- Holds a power-off brake still at the top of a lift's vertical ball screw.
- Datum: screw axis at x = 0, y = 117; y to the rear, z from the ground.
- Brake: 47 mm across, 0.33 kg, hangs by its top face at z = 738. Three M3 threads on an 18 mm radius, at 30°, 150° and 270° from +x. The screw ends inside it, at z = 728.
- Support: a flat aluminium wall, 6 mm thick, facing forward at y = 141.5 and ending at z = 792. It can be drilled and tapped above the brake.
- Load: braking torque up to 0.5 Nm about the screw.
- A roof closes the space at z = 795; tools come from the front.
- 10 pieces a year.

Only 1 mm separates the brake from the wall, so nothing fits behind it. The bracket has to go over the top: an angle whose flat leg lies on the brake and whose other leg rises up the wall.

The loads are small. 0.5 Nm over three screws at 18 mm is 9 N each, and 18 N at the two wall screws, 28 mm apart. A 3 mm sheet of 5052, laser-cut and bent once, is ample and needs no tool.

The flat leg is 52 wide and reaches 25 mm ahead of the axis, which covers the brake. No centre hole is needed, since the screw stops 10 mm below. The upright leg is 32 high. Its two M4 holes sit at z = 760, 19 mm above the flat leg, so the heads clear the bend and a key reaches them from the front.

The model, in build123d:

```python
"""Brake angle."""

import math
from build123d import *

PLATE = 3
COLUMN_Y = 147.5
COLUMN_SECTION = (150, 50, 6)
SEAT = 0.5
WEB_Y = COLUMN_Y - COLUMN_SECTION[2]
SCREW_Y = WEB_Y + SEAT - 25
BRAKE_Z = (706, 738)
SIDE = Plane.YZ
UP = (0, 0, 1)
AHEAD = (0, -1, 0)


def outline(corners, grow=0):
    """The flat face inside corners (u, v) or (u, v, radius), grown all round."""
    points, arcs = [Vector(c[0], c[1]) for c in corners], []
    for k, corner in enumerate(corners):
        here, back, on = points[k], points[k - 1] - points[k], points[(k + 1) % len(points)] - points[k]
        half = math.radians(back.get_angle(on)) / 2
        run = min(corner[2] / math.tan(half), back.length / 2, on.length / 2) if len(corner) > 2 else 0
        middle = (back.normalized() + on.normalized()).normalized() * run * (1 - math.sin(half)) / math.cos(half) if run else Vector()
        arcs.append((here + back.normalized() * run, here + middle, here + on.normalized() * run))
    edges = []
    for before, arc in zip(arcs[-1:] + arcs, arcs):
        edges += [Edge.make_line(before[2], arc[0])] if (before[2] - arc[0]).length > 1e-4 else []
        edges += [Edge.make_three_point_arc(*arc)] if (arc[0] - arc[2]).length > 1e-4 else []
    face = Face(Wire(edges).offset_2d(grow, kind=Kind.INTERSECTION) if grow else Wire(edges))
    return face if face.normal_at().Z > 0 else -face


def prism(plane, corners, start, end, grow=0):
    return Solid.extrude(plane.offset(start) * outline(corners, grow), plane.z_dir * (end - start))


def along_x(corners, x0, x1, grow=0):
    return prism(SIDE, corners, x0, x1, grow)


def folded(path, t, radius=None):
    """The section of a sheet that is bent at each corner of path, and lies to the left of it."""
    points, r = [Vector(*p) for p in path], radius or t
    ways = [(b - a).normalized() for a, b in zip(points, points[1:])]
    near, far = [], []
    for p, before, after in zip(points, ways[:1] + ways, ways + ways[-1:]):
        turn = round(before.cross(after).Z)
        q = p + Vector(0, 0, t).cross(before + after) / (1 + before.dot(after))
        near.append((p.X, p.Y, (r + t * (turn > 0)) * abs(turn)))
        far.append((q.X, q.Y, (r + t * (turn < 0)) * abs(turn)))
    return near + far[::-1]


def rods(points, axis, d, length):
    """Cylinders that start at the points and run along axis: bosses, or holes."""
    return [Solid.make_cylinder(d / 2, length, Plane(p, z_dir=axis)) for p in points]


def bores(points, axis, d, reach=15):
    """Holes through a thin wall that lies near the points."""
    return rods(moved(points, axis, -reach), axis, d, 2 * reach)


def flipped(points):
    return [(-p[0], *p[1:]) for p in points]


def pairs(points):
    return [*points, *flipped(points)]


def moved(points, axis, distance):
    return [tuple(Vector(p) + Vector(axis) * distance) for p in points]


def round_of(radius, angles, centre=(0, 0, 0)):
    return [(centre[0] + radius * math.cos(math.radians(a)), centre[1] + radius * math.sin(math.radians(a)), centre[2]) for a in angles]


CLEAR = {3: 3.4, 4: 4.5, 5: 5.5, 6: 6.6, 8: 9}
BRAKE_HOLES = round_of(18, (30, 150, 270))
BRAKE_SCREWS = moved(BRAKE_HOLES, (0, SCREW_Y, BRAKE_Z[1] + PLATE), 1)
BRAKE_ANGLE_SCREWS = pairs([(14, WEB_Y - PLATE, BRAKE_Z[1] + 22)])

with BuildPart() as angle:
    add(along_x(folded([(SCREW_Y - 25, BRAKE_Z[1]), (WEB_Y, BRAKE_Z[1]), (WEB_Y, BRAKE_Z[1] + 32)], PLATE), -26, 26))
    add(bores(BRAKE_SCREWS, UP, CLEAR[3]) + bores(BRAKE_ANGLE_SCREWS, AHEAD, CLEAR[4], 5), mode=Mode.SUBTRACT)

result = angle.part
```
